Inside a fan cabinet a 17.6 kg fan unit stands on two of these beams, each lying across two rubber mounts and tying the unit's left and right feet together. Measured along the beam from the cabinet's middle, the mounts' M6 studs are at 75 mm left and 142 mm right, and the feet are bolted down with M6 bolts at 167.4 mm left and 168 mm right; the mounts are 20 mm across and 23.3 mm high under load, and below them the floor is backed by a steel rail 40 mm wide. One beam carries 86 N, of which about 35 N comes from the left foot, must stop the unit after some 7 mm if a jolt presses the mounts down, and has to let a fitter undo the foot bolts from above with nothing held underneath; 6,000 are needed a year.

The left foot stands 92 mm outside its mount, so the beam has to resist bending there: 35 N x 92 mm = 3.2 N m. A channel of 1.5 mm galvanised steel, 36 mm wide and 18 mm high, has a section modulus of about 245 mm³ at the stud hole, which gives 13 MPa. It is laser cut and folded, so 6,000 a year need no tool of their own.

The channel lies open side down over the mounts. That gives the feet a flat back to stand on, and turns the flanges into the bump stop: their edges hang 6.8 mm above the floor and meet it over the 40 mm rail. There is 6.5 mm between each flange and the rubber.

Two 6.6 mm holes take the mounts' studs. Two of 8.7 mm take clinch nuts for the feet, because the fitter cannot reach under the beam.

CAD program (build123d, mm):

```python
"""Cross bearer. A channel that lies over two mounts and ties the feet together; they bear on its back, z = 0.

Drawn upside down: in the cabinet z points down, and x runs to the right from the cabinet's middle.
"""

from build123d import *

SHEET = 0.91
THICK = 1.52
THICK_BEND = 1.6
THICK_FOLD = THICK_BEND + THICK
M6_HOLE = 6.6
CLINCH_HOLE = 8.7
SCROLL_W = 300
LEFT_SHEET, RIGHT_SHEET = SHEET, THICK  # of the sides; the right one carries the motor
NUT_HEAD = 1.5
FOOT_OUT = 15
BEARER_W, BEARER_H, BEARER_L = 36, 18, 364  # its edges are the blower's bump stop
MOUNT_XS = (-75, 142)
LEFT_FACE, RIGHT_FACE = SCROLL_W / 2 + LEFT_SHEET, SCROLL_W / 2 + RIGHT_SHEET
FOOT_XS = (RIGHT_FACE + NUT_HEAD + FOOT_OUT, -LEFT_FACE - NUT_HEAD - FOOT_OUT)  # the bolts that hold the feet down


def face_line(legs, thickness, start=(0, 0), heading=0):
    """The underside of bent sheet. Each leg is a flat and a bend; a positive angle turns toward the metal."""
    at, way = Vector(start), Vector(1, 0).rotate(Axis.Z, heading)
    with BuildLine(mode=Mode.PRIVATE) as line:
        for flat, radius, angle in legs:
            if flat:
                at = Line(at, at + way * flat) @ 1
            if angle:
                bend = JernArc(at, way, radius + thickness * (angle > 0), angle)
                at, way = bend @ 1, bend % 1
    return line.wire()


def bent(legs, thickness, start=(0, 0), heading=0):
    """The section of bent sheet."""
    under = face_line(legs, thickness, start, heading)
    with BuildSketch(mode=Mode.PRIVATE) as section:
        with BuildLine():
            add(under)
            offset(amount=thickness, side=Side.LEFT)
        make_face()
    return section.sketch


STUD_HOLES = [(x, 0) for x in MOUNT_XS]
BEARER = [(BEARER_H - THICK_FOLD, THICK_BEND, 90), (BEARER_W - 2 * THICK_FOLD, THICK_BEND, 90), (BEARER_H - THICK_FOLD, 0, 0)]
BEARER_HOLES = [(M6_HOLE, STUD_HOLES), (CLINCH_HOLE, [(x, 0) for x in FOOT_XS])]

with BuildPart() as bearer:
    with BuildSketch(Plane.YZ):
        add(bent(BEARER, THICK, (-BEARER_W / 2, BEARER_H), -90))
    extrude(amount=BEARER_L / 2, both=True)
    for d, places in BEARER_HOLES:
        with Locations(*places):
            Hole(d / 2)

result = bearer.part
```
